We need the cylinder of a small sprung nose leg. A bronze plunger, 18.94 mm across, slides in it and pushes a ring spring, 18.1 mm across, against the upper fitting.

Datum: the floor of the lower fitting's socket. Both sockets are 23 mm across. The lower one is 12 deep; the upper one's roof is at 62, and it is 18 deep. Dog-point screws enter from the left and right at heights 7 and 53, with points 3.5 mm across and 1.25 long. They fix how the fittings face each other and must not touch what slides inside.

At full stroke the cylinder is pulled with 5.0 kN and bent fore and aft by up to 124 N m where it enters the upper fitting. Grease inside, rain outside. The run is 40 a year.

Bending governs. With 22.96 mm outside and a 19 mm bore the section modulus is 631 mm³, so 124 N m gives 196 MPa and the pull adds 38. I use 7075-T6, which leaves a factor of about two.

The bore of 19 gives the plunger 0.06 mm to run and clears the spring. The outside is 22.96, a slip fit in the sockets that takes retaining compound. At 62 long, the tube fills the space from floor to roof.

Two pairs of 3.6 mm cross holes take the screws' points. They lie left and right, on the neutral line of the fore-and-aft bending, so they cost little strength. The wall is 2 mm and the points are 1.25 long, so they stop short of the bore.

It is turned, drilled and reamed from bar, with 0.4 mm chamfers to start it into the sockets.

Bare 7075-T6 pits in rain, worst of all at the upper fitting's mouth, where the stress is highest. So the 32 mm that show between the fittings are degreased, scuffed with a fine abrasive pad and wiped clean, then coated with epoxy primer and two-pack polyurethane that dry in air, once the compound has cured. The paint runs over the seam at both mouths, so that no bare ring is left there. The ends go into the sockets bare, as paint would fill their 0.04 mm of slip.

The model, in OpenSCAD:

```openscad
// Leg tube.

$fn = 96;

LEG_D = 23;
LEG_BORE = 19;
KNEE_Z = 152;
KNEE_SOCKET = 18;
COLLAR_Z = 102;
COLLAR_HEIGHT = 18;
COLLAR_SOCKET = 12;
WRIST_Z = 115;
DOG_SCREW = [5, 6, 3.5, 1.25];  // thread, length, and the diameter and length of the point that keys the spring cylinder
SLIP = 0.04;

LEG_FLOOR = COLLAR_Z + COLLAR_HEIGHT - COLLAR_SOCKET;
LEG_ROOF = KNEE_Z + KNEE_SOCKET;
LEG_KEYS = [WRIST_Z, KNEE_Z + KNEE_SOCKET / 2];  // height of each pair of dog-point screws

radius = (LEG_D - SLIP) / 2;
length = LEG_ROOF - LEG_FLOOR;

module spanwise(x, z, diameter, start, end) {
    translate([x, start, z])
        rotate([-90, 0, 0])
            cylinder(d = diameter, h = end - start);
}

// Sizes are of bare metal; what shows between the sockets is painted after bonding
module blank() {
    rotate_extrude()
        polygon([
            [LEG_BORE / 2, 0],
            [radius - 0.4, 0],
            [radius, 0.4],
            [radius, length - 0.4],
            [radius - 0.4, length],
            [LEG_BORE / 2, length]
        ]);
}

difference() {
    blank();
    for (z = LEG_KEYS)
        spanwise(0, z - LEG_FLOOR, DOG_SCREW[2] + 0.1, -LEG_D, LEG_D);
}
```
